We want a forward beam from one LED in a 32 mm bicycle light. Datum: the plane on which the reflector's rear end rests, a soft silicone ring 13 mm across.

- The LED's 5 × 5 mm light face lies 0.3 mm behind the datum, on the axis. Its dome is 4.4 mm wide.
- The ring has a lip, 10 mm outside and 0.4 mm high, that should centre the reflector.
- Two screw heads, 4 mm across, stand 9.5 mm from the axis and reach 0.6 mm ahead of the datum.
- The clear cover's flat back is 9.4 mm ahead and clamps the reflector against the ring. The cover's bore there is 24.1 mm across, with a 0.5 mm inside corner radius.

Air inside reaches 50 °C. Nothing may rub or rattle. Yearly number: 30,000.

The mirror is a paraboloid with its focus on the LED's light face. A focal length of 2.4 mm gives a neck of 10.2 mm, which fits over the ring's lip, and a mouth of 21.6 mm at the cover. Light that leaves between about 48° and 80° from the axis strikes the mirror and is turned forward. Nearer the axis it goes out directly; beyond 80° the ring's lip shades the mirror.

PC-ABS, injection moulded over a polished core and then metallised, takes this shape cheaply and stands 50 °C. The wall is 1.5 mm wide at the neck, which gives the ring a full face to push on and still clears the screw heads.

The rim's outer edge is rounded to 0.4 mm, so it clears the cover's inside corner and has about 0.2 mm of play in the bore. On one side the rim is cut flat, 11.4 mm from the axis. The gate goes there, where its stub cannot touch the cover.

CAD program (CadQuery, mm):

```python
"""Reflector. A paraboloid with its focus on the LED."""

from math import hypot, sqrt
import cadquery as cq

HEAD_L = 44
SINK_TO = 34
COVER_L = 4
COVER_T = 2
STAR_T = 1.6
LED_H = 0.7
FOCUS = 2.4
GATE_FLAT_X = 11.4  # a flat on the reflector's rim keeps the gate's vestige off the cover
CENTRING_ROOM = 1
REFLECTOR_Y = SINK_TO + STAR_T + CENTRING_ROOM
RIM_R = 0.4

length = HEAD_L + COVER_L - COVER_T - REFLECTOR_Y
apex = LED_H - CENTRING_ROOM - FOCUS
neck, mouth = (2 * sqrt(FOCUS * (y - apex)) for y in (0, length))
corner = ((neck + mouth) / 2, apex + neck * mouth / (4 * FOCUS))
back = [(neck + 1.5, 0), (corner[0] + 1.4, corner[1]), (mouth + 1.3, length)]


def between(p, q, t):
    """The point at fraction t of the way from p to q."""
    return (p[0] + t * (q[0] - p[0]), p[1] + t * (q[1] - p[1]))


# the back ends where the rim's rounding touches it
low, high = 0.0, 1.0
for _ in range(50):
    t = (low + high) / 2
    back_corner = between(back[0], back[1], t)
    ahead = between(back[1], back[2], t)
    back_end = between(back_corner, ahead, t)
    dx, dy = ahead[0] - back_corner[0], ahead[1] - back_corner[1]
    if back_end[1] + RIM_R * (1 + dx / hypot(dx, dy)) > length:
        high = t
    else:
        low = t
rim_x = back_end[0] - RIM_R * dy / hypot(dx, dy)

gate_flat = (
    cq.Workplane("YZ")
    .workplane(offset=GATE_FLAT_X)
    .rect(4 * mouth, 4 * mouth)
    .extrude(mouth)
)
reflector = (
    cq.Workplane("XY")
    .moveTo(mouth, length)
    .bezier([corner, (neck, 0)], includeCurrent=True)
    .lineTo(*back[0])
    .bezier([back_corner, back_end], includeCurrent=True)
    .tangentArcPoint((rim_x, length), relative=False)
    .close()
    .revolve(360, (0, 0, 0), (0, 1, 0))
    .cut(gate_flat)
)

result = reflector
```
